Cables are drawn through the hollow cross beam of a plasma cutting table by way of a hand hole in its back. Please design the cover for this hole. It keeps sparks and most of the conductive dust out, and a fitter must be able to take it off and put it back.

All sizes run from the hole's centre:

- The hole is 140 mm high and 80 mm wide, with 30 mm corner radii.
- The tube's face is flat for 88 mm up and down. Its wall is 8 mm steel and may be tapped.
- Toward the beam's end the tube stops at 57 mm.
- Toward the beam's middle a cable tray begins at 53 mm.

Nothing bears on the cover; it only rides with the gantry, which accelerates at 2 m/s². One machine has one, and we build 40 machines a year.

With no load to carry, a flat plate is enough: 3 mm S235, laser-cut and powder-coated.

It measures 170 x 100 mm. The height laps the hole by 15 mm above and below and stays 3 mm inside the tube's flat. The width laps it by 10 mm on each side, and leaves 3 mm to the cable tray and 7 mm to the tube's end.

A 10 mm strip is too narrow for an M6 head, so the four screws go in the corners, at 148 x 78 mm centres. There the hole's large radii leave metal: each screw's centre is 14.7 mm from the hole's edge. The 6.6 mm holes are centred 11 mm from the lid's edges, and its corners are rounded to 12 mm.

M6 x 10 screws then reach 7 mm into the 8 mm wall and don't stand out inside, where cables pass.

CAD program (CadQuery, mm):

```python
"""Beam lid."""

import cadquery as cq

CLEAR = {3: 3.4, 4: 4.5, 5: 5.5, 6: 6.6, 8: 9, 10: 11, 12: 13.5, 16: 17.5, 24: 26}
CORNER_R = 12
BEAM_LID = (170, 100)
BEAM_LID_T = 3
BEAM_LID_HOLES = (148, 78)

result = (
    cq.Workplane("XY")
    .box(*BEAM_LID, BEAM_LID_T, centered=(True, True, False))
    .edges("|Z")
    .fillet(CORNER_R)
    .faces(">Z")
    .workplane(origin=(0, 0, BEAM_LID_T))
    .rarray(*BEAM_LID_HOLES, 2, 2)
    .hole(CLEAR[6])
)
```
